- 20,000 a year, for the blind end of a 40 mm bore air cylinder. It closes the barrel, carries the rear mounting, admits air and stops the returning piston.
- Distances run from the mounting face toward the barrel. The barrel's face lies at 33; the piston's buffer must meet the cap at 39.
- At full return a 20.25 mm cushion boss reaches in to 15.5, and the 17 mm nut behind it to 9.
- The customer's bracket centres on a 35 d11 boss, 4 high. One G1/4 port on top.
- Four M6 screws on a 38 square, heads 9 × 26.5 below the mounting face, shanks 22, must reach 16 into the barrel.
- Cushion seal 28 × 4.6 and O-ring 37.5 × 1.5 fit here.
- 12 bar, peaks of 25 bar, 5 kN blows.
- Die castings here are sound only to 7 mm of wall.

Boss and nut need a deep, airtight pocket. At 21.5 mm wide it clears the boss by 0.6 mm all round and leaves more than 11 mm of metal outside it, too thick for our die casting. I forge the cap in 6061-T6 and turn both sides.

The pocket runs to 4 mm from the mounting face, 5 mm beyond the nut. A 28 mm recess in the centring boss keeps the floor at 4 mm instead of 8 and saves metal. Taken as a clamped disc, that floor sees 0.75 × 2.5 × (10.75/4)² = 13.5 MPa at 25 bar.

A 39.9 mm spigot, 6 mm long, enters the bore, carries the O-ring and gives the buffer its stop face. Just inside its end, a 1.5 mm ledge with a 24 mm mouth keeps the cushion seal in its 28 mm groove. The screw holes step from 9.5 to 6.6 mm at a depth of 27, so the heads lie below the face.

CAD program (CadQuery, mm):

```python
"""Rear cap."""

import cadquery as cq
from math import radians, sqrt, tan

BORE = 40
WIDTH = 54
SCREW_SQUARE = 38
COLLAR_D = 34.85  # 35 d11
REAR_COLLAR_L = 4
PORT_D, PORT_CORE = 13.16, 11.8  # G1/4, ISO 228-1
PORT_TAPPED, PORT_DRILLED = 15, 18  # 12.5 of full thread and the tap's lead
CAP_L, CAP_D, CAP_LOBE = 33, 45, 13.5
CORNER_R, FORGE_R = 7.5, 2
DRAFT, INNER_DRAFT = 1, 5
EDGE, BREAK = 0.5, 0.3
PAD_W, PAD_START, PAD_R = 37.5, 8, 2
PORT_X, PORT_Z, PORT_MOUTH = -4, 22.5, 13.8
HEAD_HOLE = 9.5
RUNOUT_ID, RUNOUT_D, RUNOUT_DEPTH = 37, 39, 0.5  # relief round the collar, just outside its turning stock
HEAD_SEAT, SHANK_HOLE = 27, 6.6
SPIGOT_PLAY = 0.1
SPIGOT_L = 6
GLAND_DEPTH = 1.15
GLAND_W = 2
SPIGOT_GLAND_Z = CAP_L + 3.3
MOUTH_D, MOUTH_L, CUSHION_GROOVE_D, CUSHION_GROOVE_W = 24, 1.5, 28, 5  # the cushion seal floats behind the mouth
POCKET_D = 21.5
REAR_FLOOR = 4  # the rear pocket also takes the piston nut's head
RECESS_D, FLOOR_R = 28, 2
CORNERS = [(x * SCREW_SQUARE / 2, y * SCREW_SQUARE / 2) for x, y in ((1, 1), (-1, 1), (-1, -1), (1, -1))]
PORT_AT = (PORT_X, WIDTH / 2, PORT_Z)
CAP_END = CAP_L + SPIGOT_L
CUSHION_Z = CAP_END - MOUTH_L - CUSHION_GROOVE_W  # the face that the cushion seal shuts on


def taper(length, angle):
    """What a diameter changes over this length of cone."""
    return 2 * length * tan(radians(angle))


SPIGOT_D = BORE - SPIGOT_PLAY
REAR_COLLAR = [(COLLAR_D - 2 * EDGE, -REAR_COLLAR_L), (COLLAR_D, EDGE - REAR_COLLAR_L), (COLLAR_D, 0)]
SPIGOT = [(SPIGOT_D - 2 * BREAK, CAP_END), (SPIGOT_D, CAP_END - BREAK), (SPIGOT_D, CAP_L)]
POCKET = [(MOUTH_D + 2 * BREAK, CAP_END), (MOUTH_D, CAP_END - BREAK), (MOUTH_D, CUSHION_Z), (POCKET_D + BREAK, CUSHION_Z),
          (POCKET_D, CUSHION_Z - BREAK), (POCKET_D, REAR_FLOOR)]
SPIGOT_GLAND = (BORE - 2 * GLAND_DEPTH, SPIGOT_GLAND_Z - GLAND_W / 2, SPIGOT_GLAND_Z + GLAND_W / 2)
CUSHION_GROOVE = (CUSHION_GROOVE_D, CUSHION_Z, CUSHION_Z + CUSHION_GROOVE_W)


def turned(*contour, plane="XZ", origin=(0, 0, 0)):
    """A closed contour of (diameter, height) revolved about the plane's y axis."""
    points = [(d / 2, z) for d, z in contour]
    return cq.Workplane(plane, origin=origin).polyline(points).close().revolve(360, (0, 0, 0), (0, 1, 0))


def to_axis(*contour):
    """All that lies between a contour and the axis."""
    return turned((0, contour[0][1]), *contour, (0, contour[-1][1]))


def band(d, z0, z1, other_d=0):
    return turned((d, z0), (d, z1), (other_d, z1), (other_d, z0))


def cap_outline():
    """A round wall with four diagonal screw lobes, filled in behind the port."""
    square = cq.Sketch().rect(WIDTH, WIDTH).vertices().fillet(CORNER_R)
    # the outline changes direction only where a lobe's flank ends
    flank = CAP_LOBE / sqrt(2)
    return (
        cq.Sketch()
        .rect(2 * WIDTH, CAP_LOBE, 45)
        .rect(2 * WIDTH, CAP_LOBE, -45)
        .clean()
        .face(square, mode="i")
        .circle(CAP_D / 2)
        .push([(0, WIDTH / 4)])
        .rect(SCREW_SQUARE, WIDTH / 2)
        .reset()
        .clean()
        .vertices()
        .filter(lambda v: abs(abs(abs(v.X) - abs(v.Y)) - flank) < 0.001)
        .fillet(FORGE_R)
        .reset()
    )


def port_pad():
    foot = (PAD_W - taper(CAP_L - PAD_START, 2 * DRAFT)) / 2
    top = PAD_W / 2
    outline = (
        cq.Sketch()
        .polygon([(-foot, PAD_START), (foot, PAD_START), (top, CAP_L), (-top, CAP_L), (-foot, PAD_START)])
        .vertices("<Y")
        .fillet(PAD_R)
        .reset()
    )
    return cq.Workplane("XZ", origin=(0, WIDTH / 2, 0)).placeSketch(outline).extrude(PAD_R)


# The drafted block with its level port pad
body = (
    cq.Workplane("XY", origin=(0, 0, CAP_L))
    .placeSketch(cap_outline())
    .extrude(-CAP_L, taper=DRAFT)
    .faces("<Z")
    .edges()
    .fillet(BREAK)
    .union(port_pad())
    .cut(turned((RUNOUT_ID, 0), (RUNOUT_ID + RUNOUT_DEPTH, RUNOUT_DEPTH),
                (RUNOUT_D - 2 * RUNOUT_DEPTH, RUNOUT_DEPTH), (RUNOUT_D, 0)))
)

# Tapped port with a countersunk mouth; its drill breaks into the pocket
port = turned(
    (0, 0),
    (PORT_MOUTH, 0),
    (PORT_D, -(PORT_MOUTH - PORT_D) / 2),
    (PORT_D, -PORT_TAPPED),
    (PORT_CORE, -PORT_TAPPED),
    (PORT_CORE, -PORT_DRILLED),
    (0, -PORT_DRILLED - PORT_CORE / 2 / tan(radians(59))),
    plane="XY",
    origin=PORT_AT,
)

recess = (
    to_axis((RECESS_D + taper(REAR_COLLAR_L, INNER_DRAFT), -REAR_COLLAR_L), (RECESS_D, 0))
    .faces(">Z")
    .edges()
    .fillet(FLOOR_R)
)

# Collar, spigot, cushion pocket, port and screw holes
result = (
    body.union(to_axis(*REAR_COLLAR))
    .union(to_axis(*SPIGOT))
    .cut(band(*SPIGOT_GLAND, BORE))
    .cut(to_axis(*POCKET))
    .cut(band(*CUSHION_GROOVE))
    .cut(port)
    .copyWorkplane(cq.Workplane("YX"))
    .pushPoints(CORNERS)
    .cboreHole(SHANK_HOLE, HEAD_HOLE, HEAD_SEAT)
    .cut(recess)
)
```
